We need the brace on the left of a worn lifting aid's welded back frame. Datum: middle of the hip axis, x to the wearer's right, y forward, z up, in mm.

- Upper end at (-58, -160, 373): a plug with a 19.05 mm shoulder and a 14.8 mm spigot, 6 mm long, enters it. The plug's axis falls outward at 47 degrees in the plane y = -160.
- On the way, a web with its rear face at y = -150.5 is welded to the front of the brace, from x, z = (-117, 310) to (-139, 285).
- Lower end at (-178, -4, 78): its side is welded to the hip plate's inner face, x = -187.5. A rubber plug for a 15 mm bore closes it.

The hip's 40 N m peak is shared with another member 153 mm lower, so about 260 N acts fore and aft at the lower end. Indoor use, sweat. 200 a year.

The brace has to run down along the web, then turn forward to the hip. One bent tube does that without a joint at the corner. The shoulder and spigot call for 19.05 mm tube with 2 mm walls: its 15.05 mm bore leaves 0.25 mm for the spigot.

The corner lies at (-172, -160, 251). A single bend of 80 mm radius turns the tube by 56 degrees. It starts at about x = -143, so the web's seam at -139 still lies on straight tube.

If the lower run acted as a free arm, 260 N × 173 mm would give 45 N m, or 109 MPa in this section. 6061 in T6 yields at about 240 MPa, but welding softens it, so the frame is heat treated after welding and then powder coated. Both ends are sawn square.

The model, in CadQuery:

```python
"""Left side tube."""

import math
import cadquery as cq

TUBE, TUBE_WALL = 19.05, 2  # 3/4 inch
FRAME_Y = -160  # plane of the tubes behind the back
FRAME_X = 178  # planes of the tubes beside the hips
FRAME_BEND = 80
SIDE_TOP, SIDE_SLOPE, SIDE_X = (58, 373), 47, 172  # x and z where the side tube starts, its fall, and x of its corner
SIDE_CORNER = SIDE_TOP[1] - (SIDE_X - SIDE_TOP[0]) * math.tan(math.radians(SIDE_SLOPE))
SIDE_END = (-4, 78)  # y and z on the hip plate


def side_path(side):
    return [(side * SIDE_TOP[0], FRAME_Y, SIDE_TOP[1]), (side * SIDE_X, FRAME_Y, SIDE_CORNER), (side * FRAME_X, *SIDE_END)]


def bent_path(corners, radius):
    """Two straight lines joined by a tangent arc."""
    start, corner, end = [cq.Vector(*p) for p in corners]
    to_start = (start - corner).normalized()
    to_end = (end - corner).normalized()
    half = to_start.getAngle(to_end) / 2
    setback = radius / math.tan(half)
    arc_start = corner + to_start * setback
    arc_end = corner + to_end * setback
    arc_mid = corner + (to_start + to_end).normalized() * (radius / math.sin(half) - radius)
    return cq.Wire.assembleEdges(
        [
            cq.Edge.makeLine(start, arc_start),
            cq.Edge.makeThreePointArc(arc_start, arc_mid, arc_end),
            cq.Edge.makeLine(arc_end, end),
        ]
    )


corners = side_path(-1)
radii = FRAME_BEND
d = TUBE
wall = TUBE_WALL

path = bent_path(corners, radii)
profile_plane = cq.Plane(origin=corners[0], normal=cq.Vector(*corners[1]) - cq.Vector(*corners[0]))

result = cq.Workplane(profile_plane).circle(d / 2).circle(d / 2 - wall).sweep(path)
```
